- Stops splashes from a waste canister reaching the electrics in the same cabinet.
- Datum: cabinet's middle at floor level; x right, y back, mm.
- The canister stands at x 295 to 485, y 273 to 503, and is 302 high. A sensor beside it reaches to x = 256.
- The electrical plate ends at x = 40.
- Two frame tubes run under the floor at y = ±198; the floor has screw holes above them at x = 148.
- The rear frame begins at y = 558.
- No load but knocks when the canister is changed. Sugary water, wiped now and then.
- One per station, 60 a year.

A thin upright sheet does this job if its free edge is stiff and its foot reaches the two screws. I use 1.5 mm galvanised steel, laser cut and folded twice, so it needs no coating. Left square, the cut edges would cut hands that change the canister or wipe the wall. So I have them all brushed round, 0.2 to 0.4 mm on both faces, before folding; the model draws them square. The zinc beside them still protects the narrow line of bare steel.

The wall stands at x = 130, between the electrics and the sensor. It is 320 mm high, 18 mm above the canister, and 800 mm long, from y = −260 to 540. So it covers the canister's full depth and passes both tubes.

The foot is 32 mm wide and the top flange 20 mm. Both point to the wet side, so the foot's holes fall at x = 148, and the flange turns back splashes that climb the wall. It also stiffens the long upper edge. The two 5.5 mm holes give 4.2 mm tapping screws some play.

The model, in build123d:

```python
"""Divider. Keeps splashes from the tank off the electrics.
The origin is on the floor, at the wall's dry face and the middle of its length: x = 130, y = 140 from the cabinet's middle."""

from build123d import *

LOWER_BEARERS = 198
FLOOR_SHEET = 1.5
DIVIDER_AT = (130, 140)
DIVIDER = (800, 320)
DIVIDER_SCREWS = [(18, y - DIVIDER_AT[1]) for y in (-LOWER_BEARERS, LOWER_BEARERS)]
UP, CUT = (Align.CENTER, Align.CENTER, Align.MIN), Mode.SUBTRACT


def point(axis, p, t):
    """The point that lies at t along an axis, and at p on the two other axes, taken in the order x, y, z."""
    return {"X": (t, p[0], p[1]), "Y": (p[0], t, p[1]), "Z": (p[0], p[1], t)}[axis]


def seat(axis, p, t, sign=1):
    """A place at that point whose z runs along the axis, or against it."""
    turn = {"X": (0, 90 * sign, 0), "Y": (-90 * sign, 0, 0), "Z": (0 if sign > 0 else 180, 0, 0)}[axis]
    return Location(point(axis, p, t), turn)


def polygon(*points):
    """A closed outline through (x, y), or (x, y, radius) where the corner is rounded."""
    with BuildSketch() as sketch:
        with BuildLine():
            Polyline(*[p[:2] for p in points], close=True)
        make_face()
        for x, y, radius in [p for p in points if len(p) > 2 and p[2]]:
            fillet(sketch.vertices().sort_by_distance((x, y, 0))[0], radius)
    return sketch.sketch


def bent(line, thick, radius):
    """The section of a sheet along its middle line; a third number is that corner's own inside radius."""
    ways = [(Vector(*b[:2]) - Vector(*a[:2])).normalized() for a, b in zip(line, line[1:])]
    left, right = [], []
    for k, p in enumerate(line):
        a, b = ways[max(k - 1, 0)], ways[min(k, len(ways) - 1)]
        mitre, turn = Vector(-a.Y - b.Y, a.X + b.X) * (thick / 2 / (1 + a.dot(b))), a.cross(b).Z
        inside = (p[2] if len(p) > 2 else radius) if abs(turn) > 0.01 else 0
        left.append((p[0] + mitre.X, p[1] + mitre.Y, inside and inside + thick * (turn < 0)))
        right.append((p[0] - mitre.X, p[1] - mitre.Y, inside and inside + thick * (turn > 0)))
    return polygon(*right, *left[::-1])


def slab(sketch, axis, start, end, mode=Mode.ADD):
    """Extrudes a sketch along an axis."""
    plane = {"X": Plane.YZ.offset(start), "Y": Plane.XZ.offset(-start), "Z": Plane.XY.offset(start)}[axis]
    extrude(sketch.moved(plane.location), amount=end - start, dir=point(axis, (0, 0), 1), mode=mode)


def rods(axis, points, across, start, end, mode=Mode.ADD):
    with Locations(*[seat(axis, p, min(start, end)) for p in points]):
        Cylinder(across / 2, abs(end - start), align=UP, mode=mode)


def holes(axis, points, across, start, end):
    rods(axis, points, across, start, end, CUT)


# The cut edges are brushed round, 0.2 to 0.4 on both faces, before folding, and drawn square
(long, high), t = DIVIDER, FLOOR_SHEET
with BuildPart() as sheet:
    slab(bent([(32, t / 2), (t / 2, t / 2), (t / 2, high - t / 2), (20, high - t / 2)], t, t), "Y", -long / 2, long / 2)
    holes("Z", DIVIDER_SCREWS, 5.5, 0, t)

result = sheet.part
```
